Our vehicle has two equipment bays, and each needs a pair of runners for drawers that slide in from the side. The runners span between two steel side walls, 680 mm apart inside. Each wall has a window 334 mm wide. The drawers are 330 mm wide and must run level with the window's lower edge.

The heaviest drawer is a 45 kg battery, 440 mm long, near mid-span. Measured from the bay's centre, it is screwed down 153 mm to each side and 232 mm toward one wall, with M6. Its back must stop 227 mm toward the other wall. In the second bay a connector bridge is screwed down at 153 mm to each side, 16 mm before and behind the centre, also with M6. One part should serve all four places. We need 240 a year, for dry indoor use.

Each runner must carry half the battery, 221 N, and also guide it sideways. Taken as hinged at its ends, a flat 30 × 4 mm strip would sag about 35 mm over 680 mm. A 30 × 30 × 4 mm angle sags about 0.5 mm, because its upright leg stiffens it, and that leg is also the side guide. Being lopsided, the angle also bows about 0.3 mm outward, which only adds to the drawer's play. With the uprights 334 mm apart, a drawer has 2 mm of play on each side and rests on 24 mm of each shelf.

The angle is sharp-cornered S235, also a stock section, sawn to 680 mm and welded to the walls at both ends. Common rolled angle won't do: its inner corner has a 5 mm radius, and the drawers' edges, 2 mm from the uprights, would ride about 1 mm up on it. Four M6 threads lie 18 mm from the outer corner, at 16 and 232 mm on either side of the middle. The inner pair holds the bridge. One outer thread holds the battery, and a screw head in the other stops it: a 10 mm head at 232 mm ends at 227 mm. The pattern is symmetrical, so the same rail fits left, right, front and rear. The 4 mm leg gives four turns of thread.

CAD program (FreeCAD, mm):

```python
"""Slide rail. x runs from wall to wall and is 0 at mid-span; y and z start at the outer corner, so the bay's centre lies at y = 171."""

import FreeCAD as App
import Part
from FreeCAD import Vector

HALF_WIDTH = 465
WALL_T, WALL_DEPTH = 5, 120
CORE_Y = HALF_WIDTH - WALL_DEPTH
BAY_Y = CORE_Y - WALL_T
SLIDE = 30
SLIDE_T = 4
SLIDE_HOLE = 18
BATTERY_SCREW_Y = 232
TRAY_Y = 32
RACK = (256, 30, 50)
RACK_GAP = 1
RACK_SOCKET_Y = TRAY_Y - RACK_GAP - RACK[1] / 2


def along_x(section, length):
    """Extrudes a section in y and z evenly to both sides."""
    points = [Vector(-length / 2, y, z) for y, z in section]
    face = Part.Face(Part.makePolygon(points + points[:1]))
    return face.extrude(Vector(length, 0, 0))


def holes(shape, top, spots, diameter, depth):
    """Holes that go down from a plane."""
    return shape.cut([Part.makeCylinder(diameter / 2, depth, Vector(x, y, top - depth)) for x, y in spots])


SLIDE_HOLES = [(s * y, SLIDE_HOLE) for s in (-1, 1) for y in (RACK_SOCKET_Y, BATTERY_SCREW_Y)]


def make_slide_rail():
    part = along_x([(0, 0), (SLIDE, 0), (SLIDE, SLIDE_T), (SLIDE_T, SLIDE_T), (SLIDE_T, SLIDE), (0, SLIDE)], 2 * BAY_Y)
    return holes(part, SLIDE_T, SLIDE_HOLES, 6, SLIDE_T)


result = make_slide_rail()
Part.show(result)
```
